Beside each cooking kettle of a serving station, a gutter must catch what boils over through a slot in the worktop, and also take the kettle's overflow, up to 6 L/min if a fill valve sticks. Measured from the kettle's axis and the worktop's underside, the slot is 18 mm wide and 506 mm long, centred 270 mm out and square to that radius; the overflow pipe, 28 mm outside, comes out radially on the same line with its axis 42.5 mm down, and a 28 mm drain stub must leave downward. The kettle's outer wall is at 237.5 mm and the cabinet's side at 353.5 mm, two round legs of 50 mm reach up to the worktop with their axes 310 mm out, 175 mm to one side of the overflow's line and 270 mm to the other, the liquid is hot, salty and greasy but never returns to the kettle, and 60 are needed a year.

A closed channel with one long opening is already most of a box tube, so I saw it from 40 × 80 × 2 mm tube in 304 and mill the openings. That leaves only the two ends to close.

At 520 mm it covers the 506 mm slot with 7 mm to spare at each end. Its axis is 264 mm from the kettle's, which leaves 6.5 mm to the kettle's wall and 1 mm to the nearest leg; centred under the slot, it would run 5 mm into that leg. The slot therefore lies 6 mm off the tube's middle, still inside the 36 mm cavity. Its 6 mm corners suit a 12 mm cutter.

The overflow enters through a 28.2 mm hole in the side. No torch gets round the pipe in the 6.5 mm beside the kettle, so the pipe must be welded to the gutter first, then pushed into the kettle's wall with it and welded there from inside the kettle. That wall is 2 mm thick and the nearest leg only 1 mm away, so this must be done before the worktop is set on its legs. The 80 mm height puts the pipe's lower edge 21 mm above the gutter's floor, so a little standing water does not run back into the pipe. The drain hole, also 28.2 mm, is in the middle of the floor, so liquid from either end has the same short way out.

The part in CadQuery (millimetres):

```python
"""Gutter, drawn about the middle of its tube: x points away from the kettle, whose axis is at x = -264, and the worktop's underside is at z = 40."""

import cadquery as cq

WELD_PLAY = 0.2
SKIN, PLATE = 1.5, 2
REAR_TOP = 690
GUTTER = (40, 80)
GUTTER_L = 520
GUTTER_X = 264
OVERFLOW_D = 28
OVERFLOW_Z = 646
FLUE_X = 270
FLUE = (18, 506)

GUTTER_Z = REAR_TOP - SKIN - GUTTER[1] / 2


def gutter_slot():
    return (
        cq.Workplane("XY", origin=(FLUE_X - GUTTER_X, 0, GUTTER[1] / 2 - PLATE))
        .rect(*FLUE)
        .extrude(PLATE)
        .edges("|Z")
        .fillet(6)
    )


def make_gutter():  # takes a boil-over from the worktop's slot, and the kettle's overflow
    hole_d = OVERFLOW_D + WELD_PLAY
    side_hole = (
        cq.Workplane("YZ", origin=(-GUTTER[0] / 2, 0, OVERFLOW_Z - GUTTER_Z))
        .circle(hole_d / 2)
        .extrude(PLATE)
    )
    bottom_hole = (
        cq.Workplane("XY", origin=(0, 0, -GUTTER[1] / 2))
        .circle(hole_d / 2)
        .extrude(PLATE)
    )
    return (
        make_box_tube(*GUTTER, PLATE, GUTTER_L)
        .cut(gutter_slot())
        .cut(side_hole)
        .cut(bottom_hole)
    )


def make_box_tube(w, h, wall, length):
    bore = (
        cq.Workplane("XY")
        .box(w - 2 * wall, length, h - 2 * wall)
        .edges("|Y")
        .fillet(wall)
    )
    return cq.Workplane("XY").box(w, length, h).edges("|Y").fillet(2 * wall).cut(bore)


result = make_gutter()
```
